- The pump of a hydraulic vehicle draws its oil through this port in the tank's front wall: 54 L/min.
- Mates with a straight adaptor: thread G1 1/2 (ISO 228), 16 mm long, sealed by a ring under its 55 mm hexagon.
- Tank wall: 2 mm steel sheet. The port's axis lies 57 mm above the tank's underside, where the sheet is folded with a 6 mm outside radius.
- A body wall stands 3 mm in front of the tank, with a 78 mm opening round the port. The adaptor's sealing face should lie level with that wall's near side.
- The hose tugs at the port as the vehicle bends.
- Oil-tight for good. Two a year.

A 2 mm wall can't hold a G1 1/2 thread, so the port is a thick ring, turned from S235 bar and welded in.

Its 66 mm spigot reaches 18 mm in from the tank wall's outer face. With the 3 mm collar the thread is 21 mm long, so the adaptor's 16 mm go fully home. The wall round the thread is 9 mm thick, which keeps it round under the weld and under the hose's tug.

The collar is 74 mm across. It sets the depth for welding, brings the sealing face out to the body wall, and stays 2 mm inside the rim of the 78 mm opening. The flat face is 13 mm wide, ample for the sealing ring.

The collar's lower edge lies 20 mm above the tank's underside, clear of the fold.

The model, in CadQuery:

```python
"""Suction boss. z runs along the port's axis and out of the tank; z = 0 on the tank wall's outer face."""

import cadquery as cq

HULL_REAR = -192
TANK_FRONT = -195
SUCTION_BOSS_D = 66

BOSS_COLLAR = HULL_REAR - TANK_FRONT
G_SUCTION = (47.8, 2.309)

r = SUCTION_BOSS_D / 2

collar = cq.Workplane("XY").circle(r + 4).extrude(BOSS_COLLAR)

result = (
    cq.Workplane("XY")
    .circle(r)
    .extrude(-18)
    .faces("<Z")
    .edges()
    .chamfer(1)
    .union(collar)
    .faces(">Z")
    .workplane()
    .hole(G_SUCTION[0])
)
```
